Beside the rear of a suction pool cleaner's mouth, two hinged skirts, one on each side, keep water from entering at the rear and ride over dirt. Each turns in a 3.3 mm round groove, 77.6 mm long, whose axis lies 14.5 mm above the floor; measured from the groove's inner end, the window for the skirt runs from 5.5 to 72.1 mm. It must hang at 45 degrees, reach the floor and lift 20 degrees; a pocket roof 4.7 mm above the axis, reaching 7 mm forward of it, is there to stop it going lower. Suction presses it down with at most 22 kPa, in chlorinated water, and 60,000 a year are needed for left and right together.

One shape should serve both sides, so the blade is symmetrical about its own plane and turns over for the other side. I mould it in polypropylene, which is tough, takes up almost no water and is cheap. It is lighter than water, so with the pump off the blade floats up instead of hanging; its lift is only about 0.004 N, and suction presses it down again.

The blade is 2.4 mm thick and its round tip lies 20 mm from the axis. At 45 degrees the tip just touches the floor; lifted 20 degrees, it clears about 5 mm. A heel 5 mm ahead of the rod meets the pocket roof and stops the blade at 45 degrees.

Full suction on 66 by 18.8 mm is 27 N. At the rod that bends the blade at about 4 MPa. The 3 mm rod is 76 mm long, which leaves room in the groove for the gate at its end. The blade's outer end slants inward toward the tip.

CAD program (build123d, mm):

```python
"""Flap. A blade with a heel on a rod, drawn flat.
The rod's axis is the y axis, and the blade's tip points to +x. y counts from the head's middle: the groove's inner end lies at y = 38.2."""

import math
from build123d import *

SOLE_Z, SOLE_T = 11.8, 2.7
FLOOR_Z = SOLE_Z + SOLE_T  # height of the rod's axis above the pool's floor
FLAP_X, FLAP_Y, FLAP_PIN_D, FLAP_PIN_L = 18, (44, 110), 3, 5
FLAP_T = 2.4
FLAP_SLOPE = 45
FLAP_RAKE = 6
FLAP_L = (FLOOR_Z - FLAP_T / 2) / math.sin(math.radians(FLAP_SLOPE))
FLAP_HEEL = 5


def tan(degrees):
    return math.tan(math.radians(degrees))


def turned(points, at=(0, 0)):
    """The solid that a profile of (radius, z) sweeps round an upright axis."""
    return Solid.revolve(Face(Wire.make_polygon([(r, 0, z) for r, z in points])), 360, Axis.Z).moved(Location((*at[:2], 0)))


def pin(d, z, at=(0, 0), draft=0):
    """A round pin of diameter d at the first z, which narrows toward the second."""
    return turned([(0, z[0]), (d / 2, z[0]), (d / 2 - abs(z[1] - z[0]) * tan(draft), z[1]), (0, z[1])], at)


def across(x, z):
    """Places a piece with its own z along the head's y, on the axis through x and z; its own y points down."""
    return Location((x, 0, z), (-90, 0, 0))


def flap_rod(side, d, extra=0):
    return pin(d, (side * (FLAP_Y[0] - FLAP_PIN_L - extra), side * (FLAP_Y[1] + FLAP_PIN_L + extra))).moved(across(FLAP_X, FLOOR_Z))


with BuildPart() as flap:
    with BuildSketch(Plane.XZ.offset(-FLAP_Y[0])):
        with Locations(((FLAP_L - FLAP_HEEL) / 2, 0)):
            SlotCenterToCenter(FLAP_L + FLAP_HEEL, FLAP_T)
    extrude(amount=FLAP_Y[0] - FLAP_Y[1])
    split(bisect_by=Plane((FLAP_L / 2, FLAP_Y[1], 0), z_dir=(FLAP_RAKE, FLAP_L / 2, 0)), keep=Keep.BOTTOM)
    fillet(flap.faces().sort_by(Axis.Y)[0].edges(), FLAP_T / 4)
    add(flap_rod(1, FLAP_PIN_D).moved(Location((-FLAP_X, 0, -FLOOR_Z))))

result = flap.part
```
